Design a nut for an M12 x 1.75 bolt, class 10.9, that closes a busway joint and shows by itself when it has been tightened to about 90 N m. Fitters carry a 19 mm spanner and no torque wrench. Part of the nut should come away at that torque; what stays must still take the same spanner for service.

The nut seats on a spring with a 13 mm hole. Its clamp is 29 to 38 kN. The bolt's tip stands 12 mm beyond the seat when the nut is nipped up and about 14 mm when it is tight. A marker of 1.5 mm sheet, with a 15.3 mm hole and a 14 mm slot, must clip on the part that comes away. The nut may stand 40 mm high. We use 2,000 a year, indoors.

Two heads, 19 mm across flats, are joined by a neck that twists off. The inner head is 12 mm high with 11.5 mm of thread. Beyond it the bore opens to 12.5 mm, so the bolt's tip can pass the neck without loading it.

The neck is 14.4 mm across. Its plastic section is π (14.4³ - 12.5³) / 12 = 270 mm³. In bar of 540 MPa, with a shear strength of about 0.62 of that, it fails at 90 N m. Bar varies, so the diameter is tried for each batch.

The marker's groove, 15 mm across and 2 mm wide, lies beyond the neck, so it leaves with the outer head. It would carry about 124 N m, so the neck goes first.

The nut is turned from free-cutting hexagon bar. Neck and bore are cut in one chucking, because the thin wall between them sets the torque. It is plated, and the thread waxed for steady friction.

The part in FreeCAD (millimetres):

```python
"""Shear nut. The outer head twists off at the neck and takes the tag with it; the inner one stays for service."""

import math

import FreeCAD as App
import Part
from FreeCAD import Vector

THREAD = 12
NUT_AF, NUT_OUTER, NUT_BORE, NUT_CHAMFER = 19, 8, 12.5, 1
NUT_INNER, NUT_THREAD = 12, 11.5  # waxed to a friction of 0.15 to 0.2, for a clamp of 38 to 29 kN
NECK_D, GROOVE_W = 14.4, 2  # shears at 90 N m in bar of 540 MPa; the diameter is tried for each batch
SEAT_AT, SEAT_D = 15, 15  # the tag's groove, beyond the neck and the bolt's tip
NUT_L = SEAT_AT + GROOVE_W + NUT_OUTER

flats, corner = NUT_AF / 2, NUT_AF / 3**0.5
profile = [
    (0, 0),
    (flats, 0),
    (corner, NUT_CHAMFER),
    (corner, NUT_INNER),
    (NECK_D / 2, NUT_INNER),
    (NECK_D / 2, NUT_INNER + GROOVE_W),
    (corner, NUT_INNER + GROOVE_W),
    (corner, SEAT_AT),
    (SEAT_D / 2, SEAT_AT),
    (SEAT_D / 2, SEAT_AT + GROOVE_W),
    (corner, SEAT_AT + GROOVE_W),
    (corner, NUT_L - NUT_CHAMFER),
    (flats, NUT_L),
    (0, NUT_L),
]
angles = [math.radians(60 * i) for i in range(6)]
points = [Vector(corner * math.cos(a), corner * math.sin(a), 0) for a in angles]
hexagon = Part.Face(Part.makePolygon(points + points[:1])).extrude(Vector(0, 0, NUT_L))

outline = [Vector(r, 0, z) for r, z in profile]
turned = Part.Face(Part.makePolygon(outline + outline[:1])).revolve(Vector(0, 0, 0), Vector(0, 0, 1), 360)
# the seam goes to the middle of a flat, so that it splits no chamfer
turned.rotate(Vector(0, 0, 0), Vector(0, 0, 1), 30)

nut = turned.common(hexagon)
nut = nut.cut(Part.makeCylinder(THREAD / 2, NUT_L))
nut = nut.cut(Part.makeCylinder(NUT_BORE / 2, NUT_L - NUT_THREAD, Vector(0, 0, NUT_THREAD)))

result = nut.removeSplitter()
Part.show(result)
```
